A robot vacuum's main brush has a straight core with six lengthwise grooves. Three hold bristles and three hold this sweeping blade.

Datum: the brush's axis.
- Groove: 2.16 mm wide from the core's surface at radius 12 in to radius 10.8, then widening to 4.36 at its floor, radius 8.42.
- End caps close the grooves, 156 mm apart.
- The floor lies 20 mm from the axis, and the blade must wipe it. The housing's wall is at radius 22, and the front edge of the guard under the brush comes in to 21.1.
- 1200 rpm. In a jam the drive pushes with up to 0.35 N·m.
- Grit, hair, damp; hard floors and carpet.
- It should slide in by hand without glue and be replaceable.
- 180,000 a year, three to each robot.

The blade is the same all along its length, so it is extruded and cut to 156 mm. At 180,000 a year that is 28 km of one profile.

Its foot is a dovetail 4.2 mm wide with a 2.0 neck, which slides into the groove with 0.08 of play. The groove holds it against the spin, and the end caps keep it from sliding out, so no glue is needed.

The tip reaches radius 20.5. That is 0.5 mm past the floor, so at every pass it bends back by about √(0.5 × 8.5 / 0.6) = 2.7 mm. It clears the housing by 1.5 and the guard's edge by 0.6. The blade tapers from 2 mm at the core to 1.1 at the tip, which spreads the bend along it; the curve is sharpest about 5 mm from the tip.

TPU is chosen for wear against grit. In a jam the tip force is 0.35 / 0.0205 = 17 N. Over the whole blade that is 17 × 8.5 / (156 × 2² / 6) = 1.4 MPa at the neck, and a blade caught at one spot folds.

CAD program (build123d, mm):

```python
"""Roller blade."""

from build123d import *

DRAFT = 0.6
ROLLER_D = 41
ROLLER_ENDS = (-82, 79)
ROLLER_CORE_D = 24
PLAN = Plane.XY


def outline(*points, r=0, grow=0):
    """A closed outline. A point (x, y, "via") lies on an arc between its neighbours."""
    if sum(a[0] * b[1] - a[1] * b[0] for a, b in zip(points, points[1:] + points[:1])) < 0:
        points = points[::-1]
    with BuildSketch() as s:
        with BuildLine():
            for a, b, c in zip(points, points[1:] + points[:1], points[2:] + points[:2]):
                if len(b) == 3:
                    ThreePointArc(a, b[:2], c)
                elif len(a) == 2:
                    Line(a, b)
        make_face()
        if grow:
            offset(amount=grow, kind=Kind.INTERSECTION)
        if r:
            fillet(s.vertices(), r)
    return s.sketch


def pad(sketch, start, end, draft=DRAFT, on=PLAN, mode=Mode.ADD):
    """Extrudes a sketch from one height to another, narrowing by the draft as it goes."""
    way = on.z_dir * (1 if end > start else -1)
    faces = [on.offset(start).location * face for face in sketch.faces()]
    faces = [face if face.normal_at().dot(way) > 0 else -face for face in faces]
    return extrude(faces, amount=abs(end - start), taper=draft, mode=mode)


def dovetail(play):
    r = ROLLER_CORE_D / 2
    return [(r + 0.2, -1 - play), (r - 1.2, -1 - play), (r - 3.5 - play, -2.1 - play), (r - 3.5 - play, 2.1 + play), (r - 1.2, 1 + play),
            (r + 0.2, 1 + play)]


STRIP_L = ROLLER_ENDS[1] - ROLLER_ENDS[0] - 5


def blade_section(half=0.55):
    return outline(*dovetail(0), (ROLLER_D / 2, half), (ROLLER_D / 2, -half))  # the tip reaches 0.5 past the floor


with BuildPart() as p:
    pad(blade_section(), 0, STRIP_L, 0)

result = p.part
```
